A pool robot's roller is a plastic tube, 76 mm outside and 71.6 mm inside at its open end, and turns on a fixed 10 mm axle at 55 rpm. This part closes that end and centres it on the axle through a bought flanged bush, 12 mm outside, with 9 mm of length behind its flange. Measured from the robot's mid-plane, the tube begins at 9 mm and the bush's flange, 1 mm thick, must bear on this part at 2.15 mm; its other face runs against a washer that ends at 1 mm. The bush carries about 25 N when the robot stands on a step full of water. The tube must fill and empty quickly through this end. It works in pool water with sand. 80,000 are needed a year.

Polypropylene stands pool water and gives enough for press fits, so the cap needs neither screws nor glue. A lip 10 mm long goes into the tube and is 0.04 mm oversize in radius at its root. The disc is 2.2 mm thick, and its rim stops against the tube's end, which sets the depth.

The hub stands out to 2.15 mm from the mid-plane, so the bush's flange lies there and the disc stays clear of the neighbouring roller. Its bore narrows from 12.08 to 11.91 mm: the bush starts by hand and ends tight.

Six thin ribs lead the bush's load from the hub to the lip. Between them are six 8 mm holes, 28.5 mm from the axis, so wherever the roller stops some lie low enough to let the water out. The parting is at the rim, where a line does no harm.

CAD program (build123d, mm):

```python
"""Roller cap."""

import math
from build123d import *

THIN = 2
RIB = 1.5
DRAFT = 0.75
ROLLER_IN = 9
TUBE_R = 38
TUBE_WALL = 2.2
FLOOD_HOLES = 6
FLOOD_R = 28.5
CAP_HOLE = 8
BUSH_OD = 12
BUSH_L = 10
BUSH_T = 1


def slope(degrees):
    return math.tan(math.radians(degrees))


def polar(radius, degrees):
    return radius * math.cos(math.radians(degrees)), radius * math.sin(math.radians(degrees))


def rect(length, width, radius=0, at=(0, 0)):
    return [(at[0] + i * length / 2, at[1] + j * width / 2, radius) for i, j in ((-1, -1), (1, -1), (1, 1), (-1, 1))]


def grown(corners, by):
    """The outline moved outward, or inward if by is negative; its radii follow."""
    points = [Vector(c[0], c[1]) for c in corners]
    way = math.copysign(1, sum(p.cross(q).Z for p, q in zip(points, points[1:] + points[:1])))
    moved = []
    for before, point, after, corner in zip(points[-1:] + points, points, points[1:] + points[:1], corners):
        a, b = (point - before).normalized(), (after - point).normalized()
        point += Vector(a.Y + b.Y, -a.X - b.X) * (way * by / (1 + a.dot(b)))
        radius = corner[2] if len(corner) > 2 else 0
        moved.append((point.X, point.Y, radius and max(radius + by * way * math.copysign(1, a.cross(b).Z), 0.3)))
    return moved


def outline(corners):
    """The face inside an outline of lines and tangent arcs."""
    points, bends = [Vector(c[0], c[1]) for c in corners], []
    for before, point, after, corner in zip(points[-1:] + points, points, points[1:] + points[:1], corners):
        back, on, radius = (before - point).normalized(), (after - point).normalized(), corner[2] if len(corner) > 2 else 0
        half = math.radians(back.get_angle(on)) / 2
        reach = radius / math.tan(half)
        bends.append((point + back * reach, point + (back + on).normalized() * (radius / math.sin(half) - radius), point + on * reach) if radius else (point,))
    edges = []
    for bend, following in zip(bends, bends[1:] + bends[:1]):
        if len(bend) > 1:
            edges.append(Edge.make_three_point_arc(*bend))
        edges.append(Edge.make_line(bend[-1], following[0]))
    return Face(Wire(edges))


def prism(corners, z0, z1, draft=DRAFT, on=Plane.XY, mode=Mode.ADD):
    """A drafted extrusion from z0 to z1 over the plane: true to its outline at z0, and narrower toward z1."""
    with BuildPart(mode=Mode.PRIVATE) as feature:
        if draft:
            loft([on.offset(z0) * outline(corners), on.offset(z1) * outline(grown(corners, -abs(z1 - z0) * slope(draft)))], ruled=True)
        else:
            extrude(on.offset(z0) * outline(corners), abs(z1 - z0), dir=on.z_dir * math.copysign(1, z1 - z0))
    return add(feature.part, mode=mode)


def turned(corners, spots=((0, 0),), on=Plane.XY, mode=Mode.ADD):
    """A profile of (radius, height) revolved about the plane's normal, at each spot."""
    with BuildPart(mode=Mode.PRIVATE) as feature:
        revolve(Plane.XZ * outline(corners), Axis.Z)
    return add([on.location * Pos(*spot) * feature.part for spot in spots], mode=mode)


def boss(d, z0, z1, spots=((0, 0),), draft=DRAFT, on=Plane.XY, mode=Mode.ADD, tip=0):
    """A round boss, d across at z0 and narrower toward z1, where its tip may be chamfered."""
    r = d / 2 - abs(z1 - z0) * slope(draft)
    end = [(r, z1 - math.copysign(tip, z1 - z0)), (r - tip, z1)] if tip else [(r, z1)]
    return turned([(0, z0), (d / 2, z0), *end, (0, z1)], spots, on, mode)


def hole(d, z0, z1, spots=((0, 0),), draft=0, on=Plane.XY):
    return boss(d, z0, z1, spots, draft, on, Mode.SUBTRACT)


def ribs(lines, z0, z1, thick=RIB, draft=0.5, on=Plane.XY):
    """Ribs along lines ((u, v), (u, v)), rooted at z0."""
    with BuildPart(mode=Mode.PRIVATE) as feature:
        for a, b in lines:
            way = Vector(*b) - Vector(*a)
            with Locations(Location((Vector(*a) + way / 2), math.degrees(math.atan2(way.Y, way.X)))):
                prism(rect(way.length, thick), z0, z1, draft)
    return add(on.location * feature.part)


def circle_of(count, radius, first=0):
    return [polar(radius, first + 360 * k / count) for k in range(count)]


def tube_r(z):
    """Outside of the roller tube, which tapers toward its closed end."""
    return TUBE_R - (z - ROLLER_IN) * slope(0.55)


def spokes(count, r0, r1, first=0):
    return [(polar(r0, first + 360 * k / count), polar(r1, first + 360 * k / count)) for k in range(count)]


CENTRE_WASHER = 2
CAP_HUB = CENTRE_WASHER / 2 + 0.15 + BUSH_T

face, lip, hub, seat = ROLLER_IN - THIN, ROLLER_IN + 10, BUSH_OD / 2 + 3, TUBE_R - TUBE_WALL + 0.04
with BuildPart() as cap:
    turned([(BUSH_OD / 2 + 0.04, CAP_HUB, 0.3), (hub - 0.1, CAP_HUB), (hub, face, 0.8), (TUBE_R - 0.1, face, 1), (TUBE_R, ROLLER_IN), (seat, ROLLER_IN), (tube_r(lip) - TUBE_WALL + 0.04, lip, 0.6), (seat - THIN, lip), (seat - THIN - 0.1, ROLLER_IN + 0.2, 0.8), (hub, ROLLER_IN + 0.2, 0.8), (hub - 0.1, CAP_HUB + BUSH_L - BUSH_T), (BUSH_OD / 2 - 0.045, CAP_HUB + BUSH_L - BUSH_T)])
    ribs(spokes(6, hub - 1, seat - 1.2), ROLLER_IN, CAP_HUB + BUSH_L - BUSH_T - 0.3, 1.3)
    hole(CAP_HOLE, face, lip, circle_of(FLOOD_HOLES, FLOOD_R, 180 / FLOOD_HOLES))

result = cap.part
```
